A 384 kg outdoor carrier is lifted by a four-leg sling. This eye bolts flat to the outside of the hull's side wall, at two of its corners.

Seen from inside the hull, x runs to the right and y up from the datum.

- The wall's top edge is at y = −1 mm.
- M8 nuts in the wall at (−40, −16), (35, −16) and (35, −45).
- The deck beside the eye reaches up to y = 21 mm. The shackle must pass above it.
- A fender's top lies below: at y = −54 mm where x = 0, and at −74 mm where x = 35.
- People brush past, so no screw heads may stand out.
- Worst case: two eyes carry everything with legs at 45°. Each then takes 1880 N upward, 1160 N inward, across the wall, and 1480 N along it.
- Outdoors, 120 a year.

The inward pull decides the thickness, because it bends the plate over the wall's top edge. The shackle bears on the upper hole's top, at y = 48 mm, so the moment is 1160 × 49 = 56,800 N mm. At that edge the plate is about 64 mm wide, net of its lower hole. In 8 mm plate this gives 83 MPa, and the other pulls add about 10. S355 has a wide margin.

The shackle's hole is 26 mm across and its lower edge lies at y = 22, just above the deck. The nose has a radius of 25 mm round the same centre, which leaves 12 mm of metal over its top and at least that at its sides. A second 26 mm hole lies at the datum, with 9 mm of metal between the two.

The outline is cut by laser. Its lower corners have 11 mm radii about the outer screws, and it stays well clear of the fender. The three 9 mm holes are drilled and countersunk from the face that looks away from the hull, so the heads lie flush. Black powder coat protects it.

The model, in CadQuery:

```python
"""Mirrored lifting eye. Front left and rear right: the same blank, countersunk from its other face."""

import cadquery as cq

CLEAR = {3: 3.4, 4: 4.5, 5: 5.5, 6: 6.6, 8: 9, 10: 11, 16: 17.5}  # ISO 273 clearance holes
SUNK_HEAD, SINK_PLAY = {8: (17.9, 5), 16: (33.6, 10)}, 0.2  # ISO 10642 heads and their keys, and how much wider the countersink is
EYE_T = 8
EYE_HOLE = 26
EYE_RISE = 35
EYE_OUTLINE = [(0, 92, 25), (-58, -27, 11), (8, -27, 45), (46, -77, 11), (46, -2, 20)]  # corners and their radii
EYE_SCREWS = [(-40, -16), (35, -16), (35, -45)]

EYE_SINK = SUNK_HEAD[8][0] + SINK_PLAY


def make_lifting_eye():
    """Rear left and front right."""
    eye = cq.Workplane("XY").polyline([c[:2] for c in EYE_OUTLINE]).close().extrude(EYE_T / 2, both=True)
    for x, y, radius in EYE_OUTLINE:
        eye = eye.edges("|Z").edges(cq.selectors.NearestToPointSelector((x, y, 0))).fillet(radius)
    return (
        eye.faces(">Z")
        .workplane(origin=(0, 0, 0))
        .pushPoints([(0, 0), (0, EYE_RISE)])
        .hole(EYE_HOLE)
        .faces(">Z")
        .workplane(origin=(0, 0, 0))
        .pushPoints(EYE_SCREWS)
        .cskHole(CLEAR[8], EYE_SINK, 90)
    )


result = make_lifting_eye().mirror("XY")
```
